The end cap presses a rubber block round two cables where they enter a motor's terminal box. Take the point midway between its two screws as origin, in the box's end face, with x to the left and y up as seen from outside. The box has M4 threads at (±21, 0) there, and an eight-sided outline 54 mm wide, from 13.2 mm below the origin to 15.8 mm above. The cables are 12 mm thick at (8.5, 0) and 9 mm at (-9.5, -1.5); a plug of 9.9 x 5 mm on the thinner one must pass too. The block, about 34 x 22 mm, stands 1.2 mm proud until it is squeezed flush, and pushes back with an estimated 300 N. Expect water jets and a yearly need of 3,000.

The cap works as a small beam: the screws hold its ends and the rubber pushes in the middle. It is weakest through the larger cable hole, where about 14 mm of its height remains. At 7 mm thick, and with the whole force taken at mid-span, the stress is (300 × 42 / 4) / (14 × 7² / 6) = 28 MPa, which A380 carries easily. Die casting gives outline and cable holes in one step; the inner face is then milled flat.

The 12 mm cable gets a 13 mm hole, so only 0.5 mm is open round it for rubber to squeeze into. The other hole follows the plug, whose diagonal is 11.1 mm, and is 11.5 mm. Both widen toward the outside, which gives the die its draft and spares a bent cable a sharp edge.

The outline follows the box's end, with a band 3.2 mm deep standing 0.4 mm proud and a 1 mm chamfer outside.

CAD program (build123d, mm):

```python
"""End cap. z points into the box, so the cap lies below z = 0."""

from functools import cache
from math import radians, tan
from build123d import *

FRAME = 100
DRAFT, CORE_DRAFT = 1.5, 3
STOCK = 0.5
THREADS = {3: (0.5, 2.5, 3.4), 4: (0.7, 3.3, 4.5), 5: (0.8, 4.2, 5.5), 6: (1, 5, 6.6)}
BOX_W = 54
GASKET_GAP = 0.8
FOOT_H = 1.5
BASE_H = 5.5
BASE_Z = FRAME + FOOT_H
LID_Z = BASE_Z + BASE_H + GASKET_GAP
BLOCK_H = 29
BLOCK_TOP_W = 40
LEDGE_H = 4
LEAD_HOLE_D = 11.5  # passes the encoder's plug
ENTRY_H, CAP_T, CAP_BAND, CAP_PROUD, CAP_CHAMFER, CAP_SCREW_Y = 13.2, 7, 3.2, 0.4, 1, 21
ENTRIES = {"power": (8.5, 12, 10, 13), "feedback": (-9.5, 9, 7, LEAD_HOLE_D)}
SADDLE_H = 14.5
ENTRY_AT = {name: (y, BASE_Z + SADDLE_H + screen / 2 - LID_Z) for name, (y, _, screen, _) in ENTRIES.items()}


def turned(contour):
    """A solid of revolution about z through the points (radius, z); a third number rounds that corner."""
    with BuildPart() as part:
        with BuildSketch(Plane.XZ) as section:
            Polygon(*[corner[:2] for corner in contour], align=None)
            for r, z, radius in [corner for corner in contour if len(corner) == 3]:
                fillet(section.vertices().sort_by_distance((r, z))[0], radius)
        revolve(axis=Axis.Z)
    return part.part


def bored(contour):
    """A solid that fills a round hole with this contour."""
    return turned([(0, contour[0][1]), *contour, (0, contour[-1][1])])


def lean(height, angle=DRAFT):
    return height * tan(radians(angle))


def both_sides(half):
    return half + [(-x, y) for x, y in reversed(half)]


def side_y(z):
    return BOX_W / 2 - lean(z)


BLOCK_SHOULDER = (BLOCK_TOP_W / 2 + BLOCK_H - BOX_W / 2) / (1 - lean(1))  # where the 45 degree chamfer meets the side
BLOCK_SECTION = both_sides([(side_y(LEDGE_H) - LEDGE_H, 0), (side_y(LEDGE_H), LEDGE_H), (side_y(BLOCK_SHOULDER), BLOCK_SHOULDER), (BLOCK_TOP_W / 2, BLOCK_H)])


def block_outline(grow, corner):
    """The eight sides of the box's end, about the cap screws' height."""
    with BuildSketch() as outline:
        Polygon(*[(y, z - ENTRY_H) for y, z in BLOCK_SECTION], align=None)
        if grow:
            offset(amount=grow, kind=Kind.INTERSECTION)
        fillet(outline.vertices(), corner)
    return outline.sketch


CAP_HOLES = [((y, z - ENTRY_H), ENTRIES[name][3]) for name, (y, z) in ENTRY_AT.items()]


@cache
def cap_casting():
    with BuildPart() as casting:
        with BuildSketch(Plane.XY.offset(STOCK)):
            add(block_outline(CAP_PROUD, 1.6))
        extrude(amount=-CAP_BAND - STOCK, taper=2.5)
        with BuildSketch(Plane.XY.offset(-CAP_BAND)):
            add(block_outline(-0.1, 1.6))
        extrude(amount=CAP_BAND - CAP_T, taper=CORE_DRAFT)
        chamfer(casting.edges().group_by(Axis.Z)[0], CAP_CHAMFER)
        for at, hole in CAP_HOLES:
            with Locations(at):
                add(bored([(hole / 2, STOCK), (hole / 2 + 0.4, 1 - CAP_T), (hole / 2 + 1, -CAP_T)]), mode=Mode.SUBTRACT)
    return casting.part


with BuildPart() as cap:
    add(cap_casting())
    split(bisect_by=Plane.XY, keep=Keep.BOTTOM)
    with Locations((-CAP_SCREW_Y, 0), (CAP_SCREW_Y, 0)):
        Hole(THREADS[4][2] / 2)

result = cap.part
```
